- Rear shell of a small right-angle gear motor; carries two axles and half the motor.
- Datum: output axis. x runs toward the nose, y across, depth back from the seam, which holds the motor's axis.
- Steel axles, 2 mm, end 7.9 deep. At x 0 one turns and pushes with 50 N; at x -11.25 one stands fixed. Gears rest at depths 1.1 and 5.2; radius up to 9.4.
- Motor: 20.1 round, 15.1 over flats, face at x -25.75, boss 6.1. Its depth sets a gear mesh.
- Front shell: outline 37 x 22.5; sockets 1.9, straight for 2.6 and then open through the outer face, at (8.5, ±8.6), (-23.8, ±9.2); 2 mm tapping screws at (-23, ±6), 6.4 deep.
- Bracket: M3 at (-20.5, ±8.75). A 2.6 hole for a tie at x 13.4.
- A 1 mm strap, eye 5.4 wide, pulls toward -x at x -31.4, depth 8.7.
- Indoors; 300,000 yearly.

With the seam on the motor's axis, the cradle is an open trough, so an ABS moulding comes out of a two-plate mould without a slide. The strap's hook needs an undercut lip; a window through the neck lets the core form it.

Both axle seats are core pins, which holds the 11.25 mm. The fixed axle is pressed into a hexagon 1.92 mm across flats and 2.7 mm deep, whose flats the steel crushes. The turning one runs in a 2.08 mm bore and stands on its floor. The 50 N push lands there, so the wall is 1.5 mm thick and crossed ribs, 0.9 mm thick and 2.2 mm high, carry the boss.

Two narrow ribs stand 0.03 mm into the motor's flat and fix its depth. The nose has no screw, so its two locating pins are 1.96 mm over their lands and grip the 1.9 mm sockets. The heel pins are 1.7 mm and free, since the screws clamp there.

The part in CadQuery (millimetres):

```python
"""Rear half. z is the depth back from the seam. PIN_LEVEL, CROWN_SEAT and FIRST_LEVEL count the other way, so they are negative."""

import math
import cadquery as cq

MODULE, PINION_COUNT, WHEEL_COUNT = 0.5, 9, 36  # both middle meshes
CENTRES = MODULE * (PINION_COUNT + WHEEL_COUNT) / 2
PIN_D = 2
PIN_LEVEL = -7.9  # both pins stand on the floors of their sockets; the tail pin's end is the shaft's thrust bearing
RUNNING_BORE = PIN_D + 0.08
PRESS_FLATS, SOCKET_FLATS = PIN_D - 0.1, PIN_D - 0.08  # the axles' press seats in acetal and in ABS are hexagons, whose flats the steel crushes
LEAD_IN, CORNER_R = 0.3, 0.4  # at the mouths of fits; in the inside corners of mouldings
CROWN_SEAT = -5.2
FIRST_LEVEL = -1.1
CASE_L, CASE_W, CASE_T = 37, 22.5, 18.8
WALL = 1.2
REAR_WALL = 1.5
DRAFT, FINE_DRAFT, SHUT_OFF = 1, 0.6, 3  # on walls; on bosses, holes and seats; where steel shuts on steel
NOSE_X = CASE_W / 2
SEAT_X = NOSE_X - CASE_L  # the motor's front face bears here
HALF_T = CASE_T / 2
REAR_FLOOR = HALF_T - REAR_WALL
NOSE_R, HEEL_R, EDGE_R = 4.5, 0.8, 0.6
NECK_L, NECK_D, NECK_T, NECK_EDGE_R, NECK_END_R = 11.7, 22.4, 17.4, 2, 0.4
NECK_X = SEAT_X - NECK_L
MOTOR_PLAY = 0.2
PAD_Y, PAD_W, PAD_GRIP = 5, 0.8, 0.03  # two ribs in each half grip the can's flats and hold the depth of the crown's mesh
TAB_L, TAB_W, TAB_T, TAB_R = 4.6, 5, 2.8, 0.6
TAB_HOLE_X, TAB_HOLE_D = 13.4, 2.6
MOUNT_X, MOUNT_PITCH, MOUNT_D, MOUNT_BOSS_D = -20.5, 17.5, 3, 5  # the TT bracket's two M3 holes
SCREW_X, SCREW_PITCH, SCREW_BOSS_D = -23, 12, 5.4
SCREW_PILOT_D = 1.55
SCREW_PILOT_L = 7  # a pin from each side of the mould meets here
HEEL_PIN_X, HEEL_PIN_Y = -23.8, 9.2
NOSE_PIN_X, NOSE_PIN_Y = 8.5, 8.6
DOWEL_HOLE_D = 1.9
DOWEL_L, DOWEL_BOSS_D = 2.6, 3.8  # pins moulded on the rear half
DOWEL_GRIP, DOWEL_PLAY = 0.06, 0.2  # tight at the nose, which has no screw; free beside the screws
POST_Y, POST_D, DIMPLE_D, DIMPLE_DEPTH = 9.5, 2.4, 1.3, 2.5
SOCKET_BOSS_D = 4
RIB_T, RIB_H = 0.9, 2.2  # they carry the tail pin's boss when a wheel is pushed on
HOOK_X, HOOK_W, HOOK_POST, HOOK_LIP, HOOK_H, HOOK_GAP = -31.4, 4.7, 1.4, 1.0, 2.4, 1.2
WINDOW_L, WINDOW_W = 2.1, 5.6
CAN_D = 20.1
CAN_FLATS = 15.1
CAN_R = 1.2
BOSS_D = 6.1


def tan(degrees):
    return math.tan(math.radians(degrees))


def pair(x, y, z=0):
    """Two places, one on each side of the middle plane."""
    return (x, y, z), (x, -y, z)


def flatted(d, flats):
    """A circle with two flats that face y."""
    return cq.Sketch().circle(d / 2).rect(2 * d, flats, mode="i")


def boss(d, height):
    """A round boss with its free end on z = 0, d across there and drafted toward its root."""
    return cq.Workplane(obj=cq.Solid.makeCone(d / 2, d / 2 + height * tan(FINE_DRAFT), height))


def bore(d, low, high, lead_low=0, lead_high=0, opens=0):
    """The room of a round hole along z, with a lead-in at either mouth. opens: 1 if it is drafted and widens upward from d, -1 if downward."""
    grow = (high - low) * tan(FINE_DRAFT)
    r_low, r_high = d / 2 + grow * (opens < 0), d / 2 + grow * (opens > 0)
    wall = [(r_low + lead_low, low), (r_low, low + lead_low), (r_high, high - lead_high), (r_high + lead_high, high)]
    return (
        cq.Workplane("XZ")
        .polyline([(0, low), *dict.fromkeys(wall), (0, high)])
        .close()
        .revolve(360, (0, 0), (0, 1))
    )


def press_seat(depth, flats=PRESS_FLATS):
    """The room of a hexagonal seat for a 2 mm pin, with a lead-in at its mouth on z = 0."""
    return (
        cq.Workplane("XY")
        .polygon(6, flats / math.cos(math.pi / 6))
        .extrude(depth)
        .union(cq.Workplane(obj=cq.Solid.makeCone(PIN_D / 2 + LEAD_IN, PIN_D / 2 - LEAD_IN, 2 * LEAD_IN)))
    )


def case_outline(inset):
    outline = (
        cq.Sketch()
        .push([(NOSE_X - CASE_L / 2, 0)])
        .rect(CASE_L - 2 * inset, CASE_W - 2 * inset)
        .reset()
        .vertices(">X")
        .fillet(NOSE_R - inset)
        .reset()
    )
    if inset < HEEL_R:
        outline = outline.vertices("<X").fillet(HEEL_R - inset).reset()
    return outline


def ahead(plane):
    """The room on the side of a plane to which its normal points."""
    return cq.Workplane(plane).rect(2 * CASE_L, 2 * CASE_L).extrude(2 * CASE_L)


def neck_end():
    """The leaning plane in which the neck ends, and on which the mould shuts."""
    return cq.Plane(origin=(NECK_X, 0, 0), normal=(1, 0, -tan(SHUT_OFF)))


def cradle():
    """The room of the motor's can and of its front boss."""
    seat = cq.Plane(origin=(SEAT_X, 0, CAN_FLATS / 2 - CAN_R), normal=(-1, 0, -tan(FINE_DRAFT)))
    room = (
        cq.Workplane("YZ", origin=(NECK_X - WALL, 0, 0))
        .placeSketch(flatted(CAN_D + MOTOR_PLAY, CAN_FLATS + MOTOR_PLAY))
        .extrude(NECK_L + 2 * WALL)
        .intersect(ahead(seat))
    )
    pad = cq.Workplane("XY").box(2 * (NECK_L + WALL), PAD_W, WALL, centered=(True, True, False))
    for place in pair(NECK_X, PAD_Y, CAN_FLATS / 2 - PAD_GRIP):
        room = room.cut(pad.translate(place))
    front_boss = cq.Workplane("YZ", origin=(SEAT_X, 0, 0)).circle((BOSS_D + MOTOR_PLAY / 2) / 2).extrude(1.5 * WALL)
    return room.union(front_boss).intersect(ahead(neck_end()))


def hook_window():
    """The room of the core's finger, which passes through the neck and forms the underside of the hook's lip."""
    top = NECK_T / 2 + HOOK_GAP
    return (
        cq.Workplane("XY", origin=(HOOK_X + WINDOW_L / 2, 0, CAN_FLATS / 2))
        .rect(WINDOW_L, WINDOW_W)
        .extrude(top - CAN_FLATS / 2, taper=SHUT_OFF)
    )


def gear_room(floor):
    """The inside of a half, between the bosses that both halves have."""
    room = cq.Workplane("XY").placeSketch(case_outline(WALL)).extrude(floor, taper=DRAFT)
    for x, y, d in ((MOUNT_X, MOUNT_PITCH / 2, MOUNT_BOSS_D), (SCREW_X, SCREW_PITCH / 2, SCREW_BOSS_D), (HEEL_PIN_X, HEEL_PIN_Y, DOWEL_BOSS_D),
                    (NOSE_PIN_X, NOSE_PIN_Y, DOWEL_BOSS_D), (-CENTRES / 2, POST_Y, POST_D)):
        for place in pair(x, y):
            room = room.cut(boss(d, floor).translate(place))
    return (
        room.edges()
        .filter(lambda edge: WALL <= edge.Center().z <= floor - WALL and edge.Length() > floor - WALL)
        .fillet(CORNER_R)
        .faces(">Z")
        .edges()
        .fillet(LEAD_IN)
    )


def case_half(floor):
    """What the halves share: box, neck, hook, nose tab, bosses and mounting holes."""
    neck_top = NECK_T / 2
    section = (
        flatted(NECK_D, NECK_T)
        .vertices(">Y")
        .fillet(NECK_EDGE_R)
        .reset()
        .push([(0, neck_top)])
        .rect(2 * NECK_D, NECK_T, mode="i")
        .reset()
    )
    neck = (
        cq.Workplane("YZ", origin=(NECK_X - WALL, 0, 0))
        .placeSketch(section)
        .extrude(NECK_L + 2 * WALL)
        .intersect(ahead(neck_end()))
        .faces("<X")
        .edges("not <Z")
        .fillet(NECK_END_R)
    )
    hook = (
        cq.Workplane("XY", origin=(HOOK_X + (HOOK_LIP - HOOK_POST) / 2, 0, neck_top))
        .rect(HOOK_POST + HOOK_LIP, HOOK_W)
        .extrude(HOOK_H, taper=DRAFT)
        .edges(">Z").edges("<X").fillet(HOOK_GAP)  # the strap rides over this
        .edges(">Z").edges(">X").fillet(LEAD_IN)
    )
    tab = (
        cq.Workplane("XY", origin=(NOSE_X + (TAB_L - WALL) / 2, 0, 0))
        .placeSketch(cq.Sketch().rect(TAB_L + WALL, TAB_W).vertices(">X").fillet(TAB_R).reset())
        .extrude(TAB_T / 2, taper=DRAFT)
    )
    half = (
        cq.Workplane("XY")
        .placeSketch(case_outline(0))
        .extrude(HALF_T, taper=DRAFT)
        .faces(">Z")
        .edges()
        .fillet(EDGE_R)
        .union(neck)
        .union(hook)
        .union(tab)
        .cut(gear_room(floor))
        .cut(cradle())
        .cut(hook_window())
    )
    half = (
        half.copyWorkplane(cq.Workplane("XY", origin=(0, 0, HALF_T)))
        .pushPoints(pair(-CENTRES / 2, POST_Y))
        .hole(DIMPLE_D, DIMPLE_DEPTH)
        .pushPoints([(TAB_HOLE_X, 0)])
        .hole(TAB_HOLE_D)
    )
    for place in pair(MOUNT_X, MOUNT_PITCH / 2):
        half = half.cut(bore(MOUNT_D, 0, HALF_T, opens=-1).translate(place))
    return half


def crush_pin():
    """A pin that hangs from z = 0. Its four lands are crushed by the hole; the flats between them take what they shed."""
    flats = cq.Workplane("XY").rect(DOWEL_HOLE_D - DOWEL_PLAY, DOWEL_HOLE_D - DOWEL_PLAY).extrude(-DOWEL_L)
    return (
        cq.Workplane("XY")
        .circle((DOWEL_HOLE_D + DOWEL_GRIP) / 2)
        .extrude(-DOWEL_L)
        .edges("<Z")
        .chamfer(LEAD_IN)
        .intersect(flats)
    )


half = case_half(REAR_FLOOR)
for x, level in ((-CENTRES, CROWN_SEAT), (0, FIRST_LEVEL)):  # seats of the crown and of the first gear
    half = (
        half.union(boss(SOCKET_BOSS_D, REAR_FLOOR + level).translate((x, 0, -level)))
        .edges(cq.selectors.NearestToPointSelector((x, 0, REAR_FLOOR)))
        .fillet(CORNER_R)
    )
for length, width in ((RIB_T, CASE_W - WALL), (2 * NOSE_X - WALL, RIB_T)):
    half = half.union(
        cq.Workplane("XY", origin=(0, 0, REAR_FLOOR - RIB_H)).rect(length, width).extrude(RIB_H, taper=-FINE_DRAFT)
    )
half = half.cut(press_seat(CROWN_SEAT - PIN_LEVEL, flats=SOCKET_FLATS).translate((-CENTRES, 0, -CROWN_SEAT)))
half = half.cut(bore(RUNNING_BORE, -FIRST_LEVEL, -PIN_LEVEL, LEAD_IN))
heel_pin = cq.Workplane("XY").circle((DOWEL_HOLE_D - DOWEL_PLAY) / 2).extrude(-DOWEL_L)
for place in pair(HEEL_PIN_X, HEEL_PIN_Y):
    half = half.union(heel_pin.translate(place))
half = half.edges("<Z").chamfer(LEAD_IN)
for place in pair(NOSE_PIN_X, NOSE_PIN_Y):
    half = half.union(crush_pin().translate(place))
for place in pair(SCREW_X, SCREW_PITCH / 2):
    half = half.cut(bore(SCREW_PILOT_D, 0, SCREW_PILOT_L, LEAD_IN, opens=-1).translate(place))
    half = half.cut(bore(SCREW_PILOT_D, SCREW_PILOT_L, HALF_T, opens=1).translate(place))
for place in (*pair(NOSE_PIN_X, NOSE_PIN_Y), *pair(HEEL_PIN_X, HEEL_PIN_Y)):  # cored behind the pins
    half = half.cut(bore(DOWEL_HOLE_D, DOWEL_L, HALF_T, opens=1).translate(place))

result = half
```
